The brush motors of a roof washing robot need a painted cover against spray and fingers, ten a year, over machinery 536 mm wide and 116 mm deep. With x across, y rearward and z up from the middle of the cover's lower edge, it is held by four M6 screws from above at x ±224, y ±22.5, z 144, and is closed at the sides by separate riveted plates. Two lifting arms, 15 mm wide, pass through the rear at x ±140 and swing up to about z 105 there, and a towing eye with a foot 28 mm wide and 36 mm high must be fitted from the front, centred on x 0 near z 69, after the cover is on.

A cover of constant section suits a press brake: four bends in 2 mm 5052-H32 give front, bevel, top, bevel and rear, 552 mm wide and 136 mm deep. At ten a year that costs no tool, and powder coating gives colour and protection.

The arms' slots are 28 mm wide and open at the bottom, so the cover can be lowered over arms already in place. They run on 28 mm up the rear bevel, to about z 130. That leaves a finger some room above the arm instead of a pinch.

The front window is 32 × 48 mm. With 1.5 mm of rubber trim on its edges it still passes the 28 × 36 mm foot.

Rivet holes lie 10.5 mm from the ends for the side plates' tabs. Four clearance holes on top let the cover come off without disturbing the drives.

The model, in FreeCAD:

```python
"""Head cover."""

import math
import FreeCAD as App
import Part
from FreeCAD import Vector


def sin(degrees):
    return math.sin(math.radians(degrees))


def cos(degrees):
    return math.cos(math.radians(degrees))


SIDES = (1, -1)  # left, right
SKIN, SKIN_R = 2, 2  # covers: thickness, inner bend radius
CLEAR = {3: 3.4, 4: 4.5, 5: 5.5, 6: 6.6, 8: 9, 10: 11, 16: 17.5}  # clearance holes
RIVET_HOLE = 3.3
RIVET_IN = 10.5
ARM_X = 140
COVER_X, COVER_D, COVER_H, COVER_TOP, COVER_WALL = 276, 136, 144, 76, 108
COVER_SCREW_Y = (-22.5, 22.5)
COVER_SLOT_W, COVER_SLOT_UP = 28, 28  # the arms' slots run so far up the rear bevel, which leaves a finger room over the arm
WINDOW_W, WINDOW_H, WINDOW_Z = 32, 48, 69
BRUSH_X = 224
X = Vector(1, 0, 0)
Z = Vector(0, 0, 1)


def drill(places, d, depth):
    """Cutters for holes through a sheet, depth thick, at each place: a point on its outer face and the outward normal."""
    return [Part.makeCylinder(d / 2, 3 * depth, p + axis * depth, axis * -1) for p, axis in places]


COVER_SCREWS = [(Vector(s * BRUSH_X, y, COVER_H), Z) for s in SIDES for y in COVER_SCREW_Y]


def cover_section(inset):
    """Corners (y, z) of the cover from the front over the top to the rear, so far inside its outer face."""
    bevel = math.degrees(math.atan2(COVER_H - COVER_WALL, (COVER_D - COVER_TOP) / 2))
    half = [(COVER_D / 2 - inset, 0),
            (COVER_D / 2 - inset, COVER_WALL - inset * sin(45 - bevel / 2) / cos(45 - bevel / 2)),
            (COVER_TOP / 2 - inset * sin(bevel / 2) / cos(bevel / 2), COVER_H - inset)]
    return [(-y, z) for y, z in half] + half[::-1]


def cover_block(inset, r):
    """The full block within the cover's section, so far inside its outer face, with its bends rounded to r."""
    points = [Vector(-COVER_X, y, z) for y, z in cover_section(inset)]
    block = Part.Face(Part.makePolygon(points + points[:1])).extrude(X * (2 * COVER_X))
    bends = [e for e in block.Edges if e.Length > COVER_X and e.CenterOfMass.z > 1]
    return block.makeFillet(r, bends)


COVER_FACES = [(Vector(0, *a), Vector(0, *b)) for a, b in zip(cover_section(0), cover_section(0)[1:])]
COVER_RIVETS = [(a + (b - a) * f + X * (s * (COVER_X - RIVET_IN)), X.cross(b - a).normalize()) for s in SIDES
                for (a, b), shares in zip(COVER_FACES, ((0.14, 0.52, 0.88), (0.5,), (0.2, 0.8), (0.5,), (0.12, 0.48, 0.86))) for f in shares]

cover = cover_block(0, SKIN_R + SKIN).cut(cover_block(SKIN, SKIN_R))

window = Part.makeBox(WINDOW_W, 3 * SKIN, WINDOW_H,
                      Vector(-WINDOW_W / 2, -COVER_D / 2 - 1.5 * SKIN, WINDOW_Z - WINDOW_H / 2))
cover = cover.cut(window)

top, knee = COVER_FACES[3]
for s in SIDES:  # for the arms
    wall_slot = Part.makeBox(COVER_SLOT_W, 4 * SKIN, COVER_WALL,
                             Vector(s * ARM_X - COVER_SLOT_W / 2, COVER_D / 2 - 2 * SKIN, 0))
    bevel_slot = Part.makeBox(COVER_SLOT_W, 4 * SKIN, COVER_SLOT_UP, Vector(-COVER_SLOT_W / 2, -2 * SKIN, 0))
    bevel_slot.Placement = App.Placement(knee + X * (s * ARM_X), App.Rotation(Z, top - knee))
    cover = cover.cut(wall_slot).cut(bevel_slot)

for hole in drill(COVER_RIVETS, RIVET_HOLE, SKIN) + drill(COVER_SCREWS, CLEAR[6], SKIN):
    cover = cover.cut(hole)

result = cover.removeSplitter()
Part.show(result)
```
